We need the roof of a quadcopter's electronics bay, which is also the deck for a 250 g battery; 200 a year. The pack is held by two 20 mm straps, its lead drops into the bay, and pull-outs load it with 20 N. Taking x forward from the midpoint of the motors, the roof rests on M3 standoffs at (71, ±15.5), (12.5, ±15.5) and (-41.5, ±14). Ahead of x 79 two camera side plates stand 22 mm apart inside, and screws draw them together. Their tabs, 2.8 long and 2 thick, rise into the roof from x 74 to 76.8 at y ±12. Propellers sweep to 26.5 mm from the centre line, and a chafed lead must not short on it.

Take the whole 20 N midway between the front and middle standoffs, 58.5 mm apart: the moment is 20 × 58.5 / 4 = 293 N mm. At the waist about 29 mm of width is left beside the strap slots, so a 2.5 mm sheet sees roughly 10 MPa. Glass-epoxy bears that many times over and doesn't conduct. It is routed.

Strap slots 3.3 wide and 33 to 38 long let the pack slide to balance the machine. A 9 x 16.5 window passes the battery lead, and two tie slots lie near the tail, ahead of an open notch 7 wide.

At the front a tongue 22.04 wide reaches 5.5 mm between the side plates, so their screws also clamp them onto it. The corners beside the tongue are relieved, so that the side plates' square edges seat on the nose. The tab slots have 0.2 of play.

CAD program (CadQuery, mm):

```python
"""Top plate."""

import cadquery as cq

TOP_T = 2.5
SIDE_T = 2
CROSS_L = 22
CAGE_GRIP = 0.04  # the tongue is this much wider than the gap between the side plates
M3_CLEAR = 3.2
FRONT_POST, MID_POST, REAR_POST = (71, 15.5), (12.5, 15.5), (-41.5, 14)
TIE_SLOT_W = 2.1
TIE_SLOT_L = 10
TOP_NOSE = 79
TOP_OUTLINE = [(TOP_NOSE, 0, 0), (TOP_NOSE, 14.5, 1), (71.5, 19.6, 4), (40, 17.5, 200), (12.5, 19.6, 30), (-46, 17.1, 4), (-42, 0, 0)]
STRAP_SLOTS, STRAP_Y, STRAP_W, STRAP_R = [(-31, 7), (17, 50)], 13.3, 3.3, 1.4
WINDOW_X, WINDOW_L, WINDOW_W, WINDOW_R = 60.2, 9, 16.5, 1
TOP_TIE_SLOT = (-28, 5)
TAIL_NOTCH_X, TAIL_NOTCH_W, TAIL_NOTCH_R = -35.5, 7, 1.5
TONGUE_L, TONGUE_R = 5.5, 0.8  # the upper cage screws clamp the side plates on this tongue
SIDE_Y = (CROSS_L + SIDE_T) / 2
SIDE_REAR = 74
UPPER_TAB_L = 2.8
TAB_PLAY = 0.2
RELIEF_R, RELIEF_IN = 0.5, 0.3  # the router dips into each inside corner that takes a square edge


def both_sides(*places):
    """Each place in plan, and its mirror image if it lies off the centre line."""
    return [(x, side * y) for x, y in places for side in ((1, -1) if y else (1,))]


def rounded(corners):
    """A plate through corners (x, y, radius)."""
    plate = cq.Workplane("XY").polyline([c[:2] for c in corners]).close().extrude(TOP_T)
    for x, y, radius in corners:
        if radius:
            plate = plate.edges(cq.selectors.NearestToPointSelector((x, y, TOP_T / 2))).fillet(radius)
    return plate


def symmetric(half):
    """The whole plate from the left half of its outline; a square end has no corner on the centre line."""
    corners = half + [(x, -y, r) for x, y, r in reversed(half) if y]
    return rounded(corners[1:] if half[0][0] == half[1][0] else corners)


def tab_slot(length, width):
    """The slot for a side plate's tab, its corners relieved."""
    reliefs = (
        cq.Workplane("XY")
        .rarray(length - 2 * RELIEF_IN, width - 2 * RELIEF_IN, 2, 2)
        .circle(RELIEF_R)
        .extrude(TOP_T)
    )
    return cq.Workplane("XY").rect(length, width).extrude(TOP_T).union(reliefs)


def rounded_slot(x, y, length, width, radius):
    """A rectangle with rounded corners, as thick as the plate."""
    return cq.Workplane("XY").center(x, y).rect(length, width).extrude(TOP_T).edges("|Z").fillet(radius)


plate = symmetric(TOP_OUTLINE)

notch = (
    cq.Workplane("XY")
    .center(TAIL_NOTCH_X - 2 * TAIL_NOTCH_W, 0)
    .slot2D(4 * TAIL_NOTCH_W, TAIL_NOTCH_W)
    .extrude(TOP_T)
)
plate = (
    plate.cut(notch)
    .edges("|Z")
    .filter(lambda e: abs(abs(e.Center().y) - TAIL_NOTCH_W / 2) < 1e-3)
    .edges("<X")
    .fillet(TAIL_NOTCH_R)
)

plate = plate.union(rounded_slot(TOP_NOSE, 0, 2 * TONGUE_L, CROSS_L + CAGE_GRIP, TONGUE_R))
plate = plate.cut(
    cq.Workplane("XY")
    .pushPoints(both_sides((TOP_NOSE + RELIEF_IN, (CROSS_L + CAGE_GRIP) / 2 + RELIEF_IN)))
    .circle(RELIEF_R)
    .extrude(TOP_T)
)

for x, y in both_sides((SIDE_REAR + UPPER_TAB_L / 2, SIDE_Y)):
    plate = plate.cut(tab_slot(UPPER_TAB_L + TAB_PLAY, SIDE_T + TAB_PLAY).translate((x, y, 0)))

for start, end in STRAP_SLOTS:
    for x, y in both_sides(((start + end) / 2, STRAP_Y)):
        plate = plate.cut(rounded_slot(x, y, end - start, STRAP_W, STRAP_R))

plate = plate.cut(rounded_slot(WINDOW_X, 0, WINDOW_L, WINDOW_W, WINDOW_R))

plate = plate.cut(
    cq.Workplane("XY").pushPoints(both_sides(TOP_TIE_SLOT)).slot2D(TIE_SLOT_L, TIE_SLOT_W).extrude(TOP_T)
)
plate = plate.cut(
    cq.Workplane("XY")
    .pushPoints(both_sides(FRONT_POST, MID_POST, REAR_POST))
    .circle(M3_CLEAR / 2)
    .extrude(TOP_T)
)

result = plate
```
